- The white outer face of a robot's waving arm, and what children mostly touch.
- Levels run outward along the shoulder axis from the arm's inner face, which leans out by 2° toward the arm's tip. The arm's outline reaches 58 to each side, 36 above the shoulder axis and 191 below.
- It fits into a band round the arm's edge, whose inside lies 2.1 to 2.2 within that outline from level 10 to 17.5. It is glued there.
- The inner shell's rim, at level 13, stops it. The rim has a notch 8 wide and 0.6 deep at the top.
- On the shoulder axis an 8 mm screw head stands up to level 21.6, and must stay clear.
- Its own weight counts: the arm should stay near 0.2 kg.
- No edge or mark may show.
- Needed: 6,000 a year.

A smooth, closed, light face in this number means a moulded shell: white ABS, 2.2 thick, unpainted.

It is a shallow dome that rises from level 18 at the rim to 36. Its crown lies 88 below the shoulder axis, near the arm's middle, so the curve falls away evenly to both ends. Over the screw it still stands about 26 out, and the inside clears the head by more than 1.

No edge may show, so the dome's outlines shrink to a speck of 0.2 by 0.4 at level 36, where a break of about 0.1° is too small to see. If they stopped at 9 by 18, they would leave a flat with a break of up to 3° round it. The dome's foot, 0.5 above the band, would be a sharp corner, so it is rounded by 0.6. The round takes less than 0.45 of the skirt's height, and so ends above the band.

A skirt runs from the dome's foot down to level 13, at an inset of 2.2 to 2.3. It gives 4.5 of glued overlap inside the band and stops on the inner shell, so the glue doesn't set the height. The inside corner near the rim is rounded by half the wall.

The mould parts at the skirt's lower edge, which the band hides. The gate is there too, over the notch, so its stub, trimmed to less than 0.6, touches nothing.

CAD program (CadQuery, mm):

```python
"""Arm cover. z runs outward along the shoulder axis, and y up from it; the brief's level 0 cuts that axis at z = 170 (ARM_X)."""

import math
import cadquery as cq

ARM_TOP, ARM_WIDEST, ARM_TIP = 36, -34, -191
ARM_HALF = 58
ARM_X, ARM_SPLAY = 170, 2
ARM_BAND = (3.5, 17.5)
ARM_SEAT = 13
ARM_CROWN = 36
ARM_CROWN_Y = -88
ARM_WALL = 2.2
X = cq.Vector(1, 0, 0)


def slope(angle):
    return math.tan(math.radians(angle))


def splayed(z):
    """The plane that cuts the shoulder's shaft at z and leans out toward the arm's tip."""
    return cq.Plane(origin=(0, 0, z), xDir=X, normal=(0, slope(ARM_SPLAY), 1))


def egg(plane, inset=0.0, half=ARM_HALF, tip=ARM_TIP, share=1.0):
    """A flipper's outline: two half ellipses. share shrinks it toward the crown."""
    middle = ARM_CROWN_Y + (ARM_WIDEST - ARM_CROWN_Y) * share
    centre = plane.toWorldCoords((0, middle, 0))
    ends = ((ARM_TOP - ARM_WIDEST, 0, 180), (ARM_WIDEST - tip, 180, 360))
    return cq.Wire.assembleEdges(
        [
            cq.Edge.makeEllipse(
                (half - inset) * share,
                (length - inset) * share,
                pnt=centre,
                dir=plane.zDir,
                xdir=plane.xDir,
                angle1=start,
                angle2=end,
            )
            for length, start, end in ends
        ]
    )


def flipper(*steps):
    """A solid through outlines, each a level out from ARM_X and an inset."""
    return cq.Solid.makeLoft([egg(splayed(ARM_X + level), inset) for level, inset in steps], True)


def arm_dome(wall=0.0):
    inset, rim = 2.3 + wall, ARM_BAND[1] + 0.5 - 0.6 * wall
    shares = (1, 0.88, 0.73, 0.55, 0.33, 0.08, 0.002)  # the last outline is too small to show as a flat
    crown = cq.Solid.makeLoft(
        [egg(splayed(ARM_X + rim + (ARM_CROWN - wall - rim) * (1 - s * s)), inset, share=s) for s in shares]
    )
    return cq.Workplane(obj=crown).union(
        cq.Workplane(obj=flipper((ARM_SEAT - (wall > 0), inset - 0.08), (rim, inset)))
    )


foot = cq.selectors.CenterNthSelector(splayed(0).zDir, 2, tolerance=0.05)  # the dome's foot

room = arm_dome(ARM_WALL).edges(foot).fillet(ARM_WALL / 2)
cover = arm_dome().edges(foot).fillet(0.6)  # the round ends above the band

result = cover.cut(room)
```
